Four of these hooks hold a sheet of welded roof mesh on a hydraulic gripper, two on each side. They enter the openings, then move outward 40 mm relative to the sheet's middle on average, 80 mm between the sides.

- Each is welded upright on a flat pad on which the mesh lies. Take as datum the point on the pad where the wire is to bear. The pad reaches 26 mm inward and 30 mm outward from there.
- Mesh wires are 6 mm thick. On entry, the free opening reaches at least 35 mm outward and 55 mm inward from the datum, and 40 mm to either side.
- The operator aims by eye from several metres away.
- The wire must not slip off when the sheet is turned over; a sheet weighs 50 kg.
- Spreading force up to 6 kN, which one hook may have to take alone.
- 160 a year.

The hook must find an opening by eye, then keep the wire. Its whole function lies in its profile, so I cut it flat from 13 mm S355 and weld it on edge.

The neck is 24 mm wide, with its outer face at the datum, and just fits on the pad's inner part. If one hook takes all 6 kN with the wire at its highest, 22 mm up, the root sees 132 Nm / (12.7 × 24² / 6) = 108 MPa.

A lip reaches 20 mm outward at a height of 25 mm. The 6 mm wire passes under it easily, and on entry 15 mm remain between lip and wire. When the sheet hangs from one lip, 490 N at its tip bend it with less than 10 MPa, as it thickens toward the neck.

Above the lip the hook narrows to a rounded point 63 mm above the pad. Its two slopes push a wire aside when the aim is a little off. The corners that the wire can touch are rounded by 2 to 6 mm.

The part in build123d (millimetres):

```python
"""Claw."""

import math
from functools import cache
from build123d import *

T13 = 12.7
CLAW_NECK = (24, 25)
CLAW_LIP = 20


def arc_wire(corners):
    """A closed wire from corners, each a point or an arc (start, middle, end)."""
    edges = []
    for here, after in zip(corners, corners[1:] + corners[:1]):
        if len(here) == 3:
            edges.append(Edge.make_three_point_arc(*here))
        if (after[0] - here[-1]).length > 1e-6:
            edges.append(Edge.make_line(here[-1], after[0]))
    return Wire(edges)


def corner(before, at, after, radius):
    """The arc that rounds the corner at a point of a path."""
    u, v = (before - at).normalized(), (after - at).normalized()
    half = math.radians(u.get_angle(v)) / 2
    return [at + u * radius / math.tan(half), at + (u + v).normalized() * (radius / math.sin(half) - radius), at + v * radius / math.tan(half)] if radius else [at]


def outline(*corners, r=0):
    """A polygon through corners (x, y) or (x, y, radius)."""
    at = [Vector(c[0], c[1]) for c in corners]
    return arc_wire([corner(at[k - 1], at[k], at[(k + 1) % len(at)], c[2] if len(c) > 2 else r) for k, c in enumerate(corners)])


def flat(outer, *cutouts):
    """The sketch of a plate: its outline less holes and windows, facing +Z."""
    face = Face(outer, [w for c in cutouts for w in (c if isinstance(c, list) else [c])])
    return face if face.normal_at().Z > 0 else -face


@cache
def make_claw():
    # its point finds an opening, and its lip closes over the wire
    wide, high = CLAW_NECK
    with BuildPart() as part:
        extrude(flat(outline((-wide, 0), (0, 0), (0, high, 3), (CLAW_LIP, high, 2), (CLAW_LIP, high + 12, 4), (-6, high + 40, 4), (-wide, high + 16, 6))), T13)
    return part.part


result = make_claw()
```
